A driverless forklift needs a cross-wall between its mast and its machinery bay. Coordinates: x rearward, y right, z up from the floor; the wall's front face is x 464.

1. Fit between side plates at y ±430, on a floor at z 82; end at z 1,040.
2. Carry two mast brackets, centred at y ±335 and seated from z 360 to 640. Each pulls forward with 12.6 kN and down with 7 kN at z 650, x 394, through a pin that the mast loads at y ±306. Gussets at z 387 and 579 reach y ±424.
3. Pass 50 mm tilt cylinders at y ±120, z 215, and 12 mm hoses at y ±196, z 200, with room to swing.
4. Take cable sleeves for 56 mm holes at y ±328, z 250, and 22 mm holes at y ±372, z 222.
5. Hold a 20 kg pump unit by two M10 bolts at y 225 and 305, z 560.
6. Take a front panel on M6 screws at y ±310, z 775 and 1,020, with at least 550 × 200 mm open behind it.
7. 150 a year, indoors.

The mast's pull sets the thickness; the rest is a pattern of openings. One laser-cut S355 plate, 860 × 958 × 20 mm, does both and needs no bends.

The gussets reach to within 6 mm of the side plates and stiffen the wall there. The mast still pulls on its pins 124 mm inside those plates, and the moment, 12.6 kN × 124 mm = 1.6 kN m on each side, bends the wall between the brackets. So I keep 20 mm: a 10 mm plate would be eight times as flexible there. It also gives the M6 panel screws ample thread.

Each lower window spans y 85 to 228 and z 165 to 262. The cylinder has 10 mm beside it and more than 20 mm above and below, and the hose shares the opening. The upper window is 560 × 214 mm and leaves a 26 mm rail along the top. All windows have 20 mm corner radii, to avoid sharp notches in a loaded plate.

The two cable holes on each side leave 13 mm of steel between them. The plate is welded in and powder coated with the chassis.

CAD program (build123d, mm):

```python
"""Bulkhead."""

from build123d import *

SUB = Mode.SUBTRACT
CLEAR = {3: 3.4, 4: 4.5, 5: 5.5, 6: 6.6, 8: 9, 10: 11, 12: 13.5, 16: 17.5, 20: 22}  # ISO 273 medium


def across(x=0):
    """Sketch plane (y, z) that faces rearward."""
    return Plane.YZ.offset(x)


def grid(us, vs):
    return [(u, v) for u in us for v in vs]


def pair(u, about=0):
    return (about - u, about + u)


def box_points(u0, u1, v0, v1, r=0):
    return [(u0, v0, r), (u1, v0, r), (u1, v1, r), (u0, v1, r)]


def outline(points, plane=Plane.XY):
    """A sketch through corners (u, v) or (u, v, radius)."""
    turn = sum(a[0] * b[1] - a[1] * b[0] for a, b in zip(points, [*points[1:], points[0]]))
    with BuildSketch(plane) as sketch:
        Polygon(*[p[:2] for p in points[:: 1 if turn > 0 else -1]], align=None)
        for p in points:
            if len(p) == 3 and p[2]:
                fillet(sketch.vertices().sort_by_distance((p[0], p[1], 0))[0], p[2])
    return sketch.sketch


def bosses(plane, spots, d, height, mode=Mode.ADD):
    """Round bosses that rise from the plane, or sink from it if the height is negative."""
    with Locations(*[plane * Pos(u, v, height / 2) for u, v in spots]):
        Cylinder(d / 2, abs(height), mode=mode)


def holes(plane, spots, d, depth):
    """Plain holes, along the plane's normal if depth is positive."""
    bosses(plane, spots, d, depth, SUB)


def window(plane, u0, u1, v0, v1, depth, r=0):
    extrude(outline(box_points(u0, u1, v0, v1, r), plane), depth, mode=SUB)


BODY_Y = 440
CLEARANCE = 62
SKIRT_T = 10
FRAME_TOP = 1040
INNER_Y = BODY_Y - SKIRT_T
BULK_X, BULK_T = 464, 20
TILT_WINDOW = (85, 228, 165, 262)
MAST_CABLE_HOLE, SCANNER_CABLE_HOLE = (328, 250), (372, 222)
MAST_SLEEVE = (56, 52)
LEAD_SLEEVE = (22, 18)
FLOOR_T = 20
PANEL_SCREWS = grid(pair(310), (775, 1020))
PUMP_BOLTS = grid(pair(40, 265), [560])

with BuildPart() as plate:
    extrude(outline(box_points(-INNER_Y, INNER_Y, CLEARANCE + FLOOR_T, FRAME_TOP), across(BULK_X)), BULK_T)
    window(across(BULK_X), -280, 280, 800, 1014, BULK_T, 20)
    y0, y1, z0, z1 = TILT_WINDOW
    for s in (-1, 1):
        window(across(BULK_X), s * y0, s * y1, z0, z1, BULK_T, 20)
    holes(across(BULK_X), grid(pair(MAST_CABLE_HOLE[0]), MAST_CABLE_HOLE[1:]), MAST_SLEEVE[0], BULK_T)
    holes(across(BULK_X), grid(pair(SCANNER_CABLE_HOLE[0]), SCANNER_CABLE_HOLE[1:]), LEAD_SLEEVE[0], BULK_T)
    holes(across(BULK_X), PUMP_BOLTS, CLEAR[10], BULK_T)
    holes(across(BULK_X), PANEL_SCREWS, 6, BULK_T)

result = plate.part
```
